Work surface of a small wheeled stand that holds one end of a plastic duct during trimming.

- Datum: the middle of the welded frame, which is 540 mm (x) by 650 mm (y). Operator at -y.
- Nest: two M8 screws at (-185, -34) and (195, -34).
- Link bar to the next table: M8 at (195, 60). It covers y = 30 to 90, and drops below the surface from x = 285 on.
- Hinge blocks of a gate: M6 at x = -116 and 66, y = -123 and -145.
- Toggle clamp: M6 at x = -40 and -10, y = -167 and -217. It pushes with up to 2,500 N, 80 mm above the surface.
- Earth lead: M6 at (150, 245).
- The duct leaves over the rear right corner.
- All screws but the earth lead's come from above, and the underside is hard to reach.
- 50 a year.

Since nobody can hold nuts underneath, every screw needs its thread in the plate itself. That and the clamp set the thickness. Pushing with 2,500 N at 80 mm, the clamp tips with 200 N m, which pulls two of its screws with 2,000 N each over their 50 mm spacing. In 10 mm of S235 an M6 screw has at least 9 mm of thread, ample for that, and M8 has 1.25 times its diameter.

The plate is laser-cut, then drilled and tapped right through: three M8 and nine M6. It covers the frame's 540 by 650 mm and is welded on at the frame's four corners.

At the rear right an ear runs out under the duct, up to 152 mm past the frame. It begins at y = 95, 5 mm behind the link bar, so that the bar can drop to the lower table.

Corners have a 4 mm radius. The plate weighs about 30 kg and is painted with its frame, all but the underside round the earth lead's hole, which is masked: the lug needs bare metal.

CAD program (FreeCAD, mm):

```python
"""Stand top. Its underside lies on z = 0. x and y are those of the whole trimming cell, where the middle of the frame lies at STAND_AT, (-750, -775)."""

import FreeCAD as App
import Part
from FreeCAD import Vector


def grid(wide, high, centre=(0, 0)):
    return [(centre[0] + i * wide / 2, centre[1] + j * high / 2) for i, j in ((-1, -1), (1, -1), (1, 1), (-1, 1))]


def shifted(spots, by):
    return [(x + by[0], y + by[1]) for x, y in spots]


def holes(spots, d, thick):
    """Holes through a plate that lies on z = 0."""
    return [Part.makeCylinder(d / 2, thick, Vector(x, y, 0)) for x, y in spots]


TOP_THICK = 10
STAND_AT, STAND_WIDE, STAND_DEEP = (-750, -775), 540, 650
GATE_THICK = 20
DUCT_ROOM = 14

LINK_Y = -715
LINK_SPOTS = [(-555, LINK_Y), (145, LINK_Y)]
PIVOT_WIDE = 25
PIVOT_SPOTS = [(0, -18), (0, -40)]
TOGGLE_PIVOT = (-87, 24)
TOGGLE_SPOTS = grid(30, 50, (0, TOGGLE_PIVOT[0]))


def pivot_sides(half):
    """Where the two blocks stand beside a foot of that half width."""
    return [(way * (half + 0.5 + PIVOT_WIDE / 2), 0) for way in (-1, 1)]


def pivot_spots(half):
    return [spot for side in pivot_sides(half) for spot in shifted(PIVOT_SPOTS, side)]


MOUTH_AT = (-775, -856)
END_NEST_AT = (-740, -809)
END_NEST_SPOTS = [(-195, 0), (185, 0)]
FORK_PLACE = (MOUTH_AT[0], MOUTH_AT[1] - DUCT_ROOM - GATE_THICK / 2)
FORK_FOOT = 78
STAND_EARTH = holes([(-600, -530)], 6, TOP_THICK)
STAND_CORNERS = grid(STAND_WIDE, STAND_DEEP, STAND_AT)
STAND_EAR = [(STAND_CORNERS[1][0], LINK_Y + 35), (-362, -650), (-328, STAND_CORNERS[3][1])]  # under the duct, behind the link bar

outline = [Vector(x, y, 0) for x, y in [*STAND_CORNERS[:2], *STAND_EAR, STAND_CORNERS[3]]]
part = Part.Face(Part.makePolygon(outline + outline[:1])).extrude(Vector(0, 0, TOP_THICK))

# upright edges have their middle at half the thickness
part = part.makeFillet(4, [e for e in part.Edges if abs(e.CenterOfMass.z - TOP_THICK / 2) < 0.01])
part = part.makeChamfer(0.3, [e for e in part.Edges if abs(e.CenterOfMass.z - TOP_THICK / 2) > 0.01])

part = part.cut([
    *holes([*shifted(END_NEST_SPOTS, END_NEST_AT), LINK_SPOTS[0]], 8, TOP_THICK),
    *holes(shifted([*pivot_spots(FORK_FOOT), *TOGGLE_SPOTS], FORK_PLACE), 6, TOP_THICK),
    *STAND_EARTH,
])

result = part
Part.show(result)
```
